Two stabilising castors under a tug must rise together, never singly. Design the cross shaft that links them.

Datum: the shaft's middle. It swings 5.5° in two flanged polymer bushes, bore 20.05 mm. They sit in lugs 20 mm thick centred at ±255 mm, with 1.5 mm flanges on the lugs' inner faces. Two 12 mm steel arms join the shaft at 185 to 240 mm each side and reach forward. On each arm, 172 mm ahead of the shaft, a spring presses down with 550 N, rising to 750 N at full swing. In the worst case one castor lifts against both springs.

The chassis floor is 21 mm above the shaft's centre. Expect splashes and grit. 60 a year.

When one castor lifts against both springs, the far spring's load reaches it as torsion: 750 N × 172 mm = 129 N m. Strength is easy, since Ø28 sees 30 MPa. Stiffness decides. Over the 370 mm between the arms a Ø28 bar twists 0.6°, which is 1.7 mm at the spring. A Ø20 bar would give about 6.5 mm, and the castors would no longer act as one.

So the shaft is Ø28 S355 bright bar, 532 mm long, with a Ø19.96 journal turned on each end. S355 also welds well to the arms. The journals run with 0.09 mm of clearance in the bushes. The shoulders stand at ±243.2 mm, 0.3 mm from each bush flange, so they also locate the shaft sideways. Each journal passes 1 mm beyond its lug and has a 1 mm lead-in. Welding the arms to one side bows the bar, and 0.09 mm of clearance in a bush 21.5 mm long lets a journal lean by only 0.24°. So after welding, the shaft is straightened until both journals line up within that, and then powder coated with the journals masked. That leaves them bare, and splashes would rust them, so they go into the bushes with water-resistant grease, which is renewed at each service.

The model, in FreeCAD:

```python
"""Castor axle."""

import FreeCAD as App
import Part
from FreeCAD import Vector

LEAD_IN = 1  # chamfer on shafts and bores
PIN_D = 19.96
SWING_D = 28
SWING_LUG_X = 255
SWING_PLAY = 0.3
BUSH_T = 1.5
PIVOT_LUG_T = 20


def chamfered_rod(diameter, half_length, chamfer):
    """A round bar along z, centred on the origin, with both ends chamfered."""
    rod = Part.makeCylinder(diameter / 2, 2 * half_length, Vector(0, 0, -half_length))
    rims = [e for e in rod.Edges if isinstance(e.Curve, Part.Circle)]
    return rod.makeChamfer(chamfer, rims)


SWING_HALF = SWING_LUG_X - PIVOT_LUG_T / 2 - BUSH_T - SWING_PLAY
SWING_END = SWING_LUG_X + PIVOT_LUG_T / 2 + LEAD_IN

pin = chamfered_rod(PIN_D, SWING_END, LEAD_IN)
axle = chamfered_rod(SWING_D, SWING_HALF, 0.5).fuse(pin)

result = axle.removeSplitter()
Part.show(result)
```
